A chilled food cabinet needs the lining of its ceiling, back and floor, 1,500 a year. Measured from the chamber's left end, the cabinet's front face and the chamber floor, the inside is 1,484 mm wide, 550 deep and 600 high; separate panels close both ends. Rigid foam fills the space behind and bonds to the lining. The outer front frame is warm, and bare metal must stay 20 mm behind its face.

Racks and air ducts are held by 4.2 mm tapping screws, which bite in 1.5 mm steel strips behind the lining. On the back they sit at x = 62, 432, 592, 962, 1,052 and 1,422, at heights of 110.4 and 470.4. On the ceiling they sit at x = 38.5, 378.5, 455.6, 795.6, 872.7, 1,212.7 and 1,331.2, at depths of 100 and 460. The racks carry a 200 N shelf in each of three sections. Spills lie on the floor and are wiped out daily.

Food, water and daily wiping call for stainless 304. The foam backs the whole surface and the strips take the screws' threads, so the sheet only has to be a skin: 0.6 mm is enough and saves weight.

I fold ceiling, back and floor from one sheet, so no seam runs along the two rear corners. Those corners get an inside radius of 12 mm, which a cloth can follow. The blank is laser-cut, and the large radii are rolled or formed in steps on the press brake.

The 26 screw holes are 4.8 mm, clear of the 4.2 mm screws, so that each screw pulls the sheet against its strip. They are all in the back and ceiling. The floor has none, so a spill can't run through it into the foam. Both front edges end 20 mm behind the frame's face, which leaves the gap that keeps the warm frame and the cold lining apart.

CAD program (FreeCAD, mm):

```python
"""Liner. x runs from the cabinet's left side, 50 mm left of the chamber's left end, y back from the cabinet's front face,
and z up from the ground, 160 mm below the chamber floor."""

import FreeCAD as App
import Part
from FreeCAD import Vector

CLEAR = 4.8
CAB_L = 1584
DEPTH = 600
BASE_Z = 110
SKIN = 0.8
LINER_T = 0.6
WALL, ROOM_H, COVE, BREAK = 50, 600, 12, 20  # chamber, and the thermal gap in front of the liner
ROOM_R, ROOM_BACK, FLOOR_Z = CAB_L - WALL, DEPTH - WALL, BASE_Z + WALL
CEILING_Z, ROOM_Z = FLOOR_Z + ROOM_H, FLOOR_Z + ROOM_H / 2
DOOR_W = 524
DOOR_PITCH = 530
OPENING_W = DOOR_W - 2 * WALL
OPENINGS = [DOOR_W / 2 + i * DOOR_PITCH for i in range(3)]
HANDS = (0, 0, 180)
GN_W = 325
SHELF_PLAY = 2.5
PAN_ROOM = 307
GUIDE_T = 1.5
GUIDE_OFF = 2
DROP = 10
WINDOW_PLAY = 0.8
UPRIGHT_T = 1.2
WINDOW_Y = 15
RACK_HALF = GN_W / 2 + SHELF_PLAY + GUIDE_OFF
WEB_X = GUIDE_OFF - GUIDE_T
LEDGE_X = RACK_HALF - PAN_ROOM / 2
NEAR = 10
FAR = OPENING_W - 2 * RACK_HALF - NEAR  # on the hinge's side
SHELVES_X = [x + (-1 if hand == 180 else 1) * (FAR - NEAR) / 2 for x, hand in zip(OPENINGS, HANDS)]
FIX_SPAN = 360
FIX_PAIR, UPRIGHT_FIX = (-FIX_SPAN / 2, FIX_SPAN / 2), 10
SCREW_X = RACK_HALF + WINDOW_Y - (WEB_X + LEDGE_X) / 2 + UPRIGHT_FIX
SCREW_Z = ROOM_Z - DROP + WINDOW_PLAY / 2
REAR_SCREWS = [(x + side * SCREW_X, SCREW_Z + z) for x in SHELVES_X for side in (-1, 1) for z in FIX_PAIR]
FIN_W = 70
PLATE_T = 1
COIL_FACE = FIN_W / 2 + PLATE_T
EVAP_Y = 280
COVER_X = ROOM_R - 2 * COIL_FACE - SKIN
HOOD_L = 160
DUCT_PITCH = (COVER_X - HOOD_L - WALL) / 3
DUCT_FIX = 170
DUCTS, HOOD = [WALL + (i + 0.5) * DUCT_PITCH for i in range(3)], COVER_X - HOOD_L / 2
CEILING_FIXES = [duct + x for duct in DUCTS for x in (-DUCT_FIX, DUCT_FIX)] + [HOOD]
DUCT_SCREWS = [(x, EVAP_Y + y) for x in CEILING_FIXES for y in FIX_PAIR]


def fillet_back(box, radius):
    back = box.BoundBox.YMax
    edges = [e for e in box.Edges if e.BoundBox.XLength > 1 and e.BoundBox.YMin > back - 0.1]
    return box.makeFillet(radius, edges)


room = fillet_back(
    Part.makeBox(ROOM_R - WALL, ROOM_BACK - BREAK, ROOM_H, Vector(WALL, BREAK, FLOOR_Z)),
    COVE,
)
liner = fillet_back(
    Part.makeBox(
        ROOM_R - WALL,
        ROOM_BACK + LINER_T - BREAK,
        ROOM_H + 2 * LINER_T,
        Vector(WALL, BREAK, FLOOR_Z - LINER_T),
    ),
    COVE + LINER_T,
).cut(room)

# none goes through the floor
rear_holes = [
    Part.makeCylinder(CLEAR / 2, 5, Vector(x, ROOM_BACK - UPRIGHT_T, z), Vector(0, 1, 0))
    for x, z in REAR_SCREWS
]
ceiling_holes = [
    Part.makeCylinder(CLEAR / 2, 5, Vector(x, y, CEILING_Z - LINER_T))
    for x, y in DUCT_SCREWS
]

result = liner.cut(rear_holes + ceiling_holes)
Part.show(result)
```
